- One of four cheeks on the sliding carriage of a small snow blower; each pair forms a fork that carries the blower.
- Datum: the auger's axis; first figure backward, second upward, in mm.
- It is fixed to two brass square tubes, 8 × 8, that run across the machine with centres at (44.5, 10) and (44.5, 37). It has to go on from the front.
- 2 mm pins pass through at (35, 10), for the blower's lug, and at (43, 45), for a link. Lug and link are 4 mm thick and fill the fork.
- Worst load: 25 N at the lower pin, 10 N at the upper, both square to the pins.
- Painted black with the carriage; wet snow.
- 40 a year.

Pins and tubes all cross one upright plane, so a flat plate does the job. It is laser-cut from 1 mm brass C260, which solders to the brass tubes.

Two notches, open to the back, let the plate slide onto both tubes from the front. The upper one is 8.1 mm high: the 0.05 mm gap above and below its tube draws in solder, and the notch sets the pins' height without a jig. The lower one is open below as well, since the plate ends 0.7 to 1 mm above that tube's underside; there the solder holds only along the tube's top and front. The upper eye is joined to the rest by only about 1.5 mm of metal ahead of the tube, so it relies on the solder along the tube's top and front.

The pin holes are 2.1 mm. At the lower one 25 N on 2 × 1 mm gives 12.5 MPa. The edge there has a 3.5 mm radius, which leaves about 2.4 mm of brass round the hole; the upper eye's radius is 3 mm.

The part in CadQuery (millimetres):

```python
"""Carriage cheek."""

import math
import cadquery as cq

BEAM = (8, 0.5)
BEAM_Y = 44.5
BEAM_Z = (10, 37)
CHEEK_T = 1
LOW_PIN = (35, 10)
LINK_REAR = (43, 45)


def polar(r, angle, about=(0, 0)):
    return about[0] + r * math.cos(math.radians(angle)), about[1] + r * math.sin(math.radians(angle))


def heading(a, b):
    return math.degrees(math.atan2(b[1] - a[1], b[0] - a[0]))


def hull(plane, *circles):
    """What a band encloses that runs counter-clockwise round the circles (centre, radius)."""
    following = circles[1:] + circles[:1]
    runs = []
    for (a, ra), (b, rb) in zip(circles, following):
        side = heading(a, b) - math.degrees(math.acos((ra - rb) / math.dist(a, b)))
        runs.append((polar(ra, side, a), polar(rb, side, b), side))
    outline = cq.Workplane(plane).moveTo(*runs[0][0])
    for (centre, r), before, after in zip(following, runs, runs[1:] + runs[:1]):
        outline = outline.lineTo(*before[1])
        if r:
            middle = polar(r, before[2] + (after[2] - before[2]) % 360 / 2, centre)
            outline = outline.threePointArc(middle, after[0])
    return outline.close()


front, back, top = BEAM_Y - BEAM[0] / 2, BEAM_Y + BEAM[0] / 2, BEAM_Z[1] + BEAM[0] / 2

cheek = hull(
    "YZ",
    (LOW_PIN, 3.5),
    ((back, BEAM_Z[0] - 3), 0),
    ((back, top), 0),
    (LINK_REAR, 3),
    ((front - 2.5, top - 4), 0),
).extrude(CHEEK_T / 2, both=True)

beams = (
    cq.Workplane("YZ")
    .pushPoints([((front + back + 1) / 2, z) for z in BEAM_Z])
    .rect(back + 1 - front, BEAM[0] + 2 * 0.05)
    .extrude(CHEEK_T, both=True)
)
pins = (
    cq.Workplane("YZ")
    .pushPoints([LOW_PIN, LINK_REAR])
    .circle(2.1 / 2)
    .extrude(CHEEK_T, both=True)
)

result = cheek.cut(beams).cut(pins)
```
